The landing skids of our spraying drone are carbon tubes, 40 mm outside, with a 1 mm chamfer at each end. Each end needs a soft foot on which the machine stands.

The skid's axis must stand 36 mm above level ground. Metal fittings further along the skid have their undersides 13 mm off the ground, and in normal standing they must stay clear of it. Fully loaded the drone weighs 276 kg, so each foot carries about 680 N; let it sink by no more than 5 mm. In a hard landing the metal fittings may touch.

The foot must not come off when the drone is dragged over stubble, and must be replaceable in the field without tools. It lies in mud, sun, pesticide and liquid fertiliser. 400 a year.

The foot meets the ground at any tilt, so I make it a ball. A radius of 36 mm puts the skid's axis at the asked height and leaves 16 mm of rubber under the tube. I expect it to sink about 3 mm under load, which has to be tested. EPDM stands sun and water-based sprays. It has to be 70 Shore A: at 50 Shore the rubber is less than half as stiff, and the foot could sink by more than 5 mm.

The skid goes in 10 mm past the ball's middle, so the load comes down on supported rubber and the tube's end is covered. A sleeve reaches 52 mm back from the middle, which makes the bore 62 mm deep.

The bore is 38.8 mm on a 40 mm tube. That stretch of 3 % should grip along the whole length without glue and still let the cap be twisted off by hand. The sleeve tapers from 52 to 48 mm. The mouth is chamfered to start over the tube.

It is pressed in a mould that parts at the ball's middle.

The part in OpenSCAD (millimetres):

```openscad
// Skid cap. Origin in the ball's middle; the skid comes in from -z.

$fn = 96;

LEG_D = 40;
SKID_Z = 36;
SKID_L = 1330;
BALL_D = 2 * SKID_Z;
BALL_Y = 655;
BALL_SLEEVE_D = 50;
BALL_SLEEVE_L = 52;
BALL_GRIP = 1.2;

eps = 0.01;

bore = LEG_D / 2 - BALL_GRIP / 2;
bore_top = SKID_L / 2 - BALL_Y;

module sleeve() {
    translate([0, 0, -BALL_SLEEVE_L])
        cylinder(h = BALL_SLEEVE_L, r1 = BALL_SLEEVE_D / 2 - 1, r2 = BALL_SLEEVE_D / 2 + 1);
}

// The skid's socket, with a 1 mm chamfer at its mouth
module socket() {
    rotate_extrude()
        polygon([
            [0, bore_top],
            [bore, bore_top],
            [bore, 1 - BALL_SLEEVE_L],
            [bore + 1, -BALL_SLEEVE_L],
            [bore + 1, -BALL_SLEEVE_L - eps],
            [0, -BALL_SLEEVE_L - eps]
        ]);
}

difference() {
    union() {
        sphere(d = BALL_D);
        sleeve();
    }
    socket();
}
```
